When a 14 kg battery in a painted steel case, 210 mm wide, is pushed into its steel housing, something on each side must lead it in and hold it sideways against 275 N. From the housing's centreline and floor, the battery's underside is 4 mm up with 4 mm corner radii, and the wall is at 132 mm with a 2 mm fold radius; the battery enters at y -354 and its back rests at y 220. Hold-down straps and an electrical base stand on top of the part, with M5 screws at x 121, y ±100 and M4 screws at x 119, y -237 and -157, all into nuts below the floor. Eighty are wanted a year, for both sides.

A painted steel case slides along this part at each battery change, so it is acetal: slippery, and kind to paint. It is routed from 12 mm sheet, and the screw holes are drilled in the same set-up. It must not be cut by laser: acetal this thick easily catches fire under the beam and gives off formaldehyde, and the edge that guides the case would come out tapered.

The thickness comes from the battery's shape. Its flat side only starts 8 mm above the floor, so a 12 mm strip meets 4 mm of it.

The inner edge stands at 105.5 mm, which gives 0.5 mm of play. The outer edge at 129.5 mm just clears the housing's fold. Over the first 36 mm the inner edge flares back by 6 mm, so the battery needn't be aimed exactly.

All holes go straight through and no face is special. Turned over, the same piece serves on the other side, and the screws of the straps and the base also hold it down.

The model, in CadQuery:

```python
"""Battery guide."""

import cadquery as cq

CLEAR = {3: 3.4, 4: 4.5, 5: 5.5, 6: 6.6, 8: 9, 10: 11}
BATTERY = (210, 460, 96)
KERB_T, KERB_PLAY, KERB_Y, KERB_FLARE = 12, 0.5, (-352, 215), (6, 36)  # the side guides, which lead it in
STRIP_R = 3
STRAP_Y = (-100, 100)
STRAP_FOOT = 129.5
STRAP_SCREW_X = 121
FUSE_X = 119
FUSE_Y = -197
FUSE_SCREWS = 80
SIDES = (-1, 1)

STRAP_SCREWS = [(STRAP_SCREW_X, y) for y in STRAP_Y]
FLOOR_SCREWS = [(FUSE_X, FUSE_Y + side * FUSE_SCREWS / 2) for side in SIDES]
KERB_X = BATTERY[0] / 2 + KERB_PLAY
KERB_OUTLINE = [
    (KERB_X + KERB_FLARE[0], KERB_Y[0]),
    (STRAP_FOOT, KERB_Y[0]),
    (STRAP_FOOT, KERB_Y[1]),
    (KERB_X, KERB_Y[1]),
    (KERB_X, KERB_Y[0] + KERB_FLARE[1]),
]

guide = (
    cq.Workplane("XY")
    .polyline(KERB_OUTLINE)
    .close()
    .extrude(KERB_T)
    .edges("|Z")
    .edges("<Y or >Y")
    .fillet(STRIP_R)
    .faces(">Z")
    .workplane(origin=(0, 0, 0))
    .pushPoints(STRAP_SCREWS)
    .hole(CLEAR[5])
    .faces(">Z")
    .workplane(origin=(0, 0, 0))
    .pushPoints(FLOOR_SCREWS)
    .hole(CLEAR[4])
)

result = guide
```
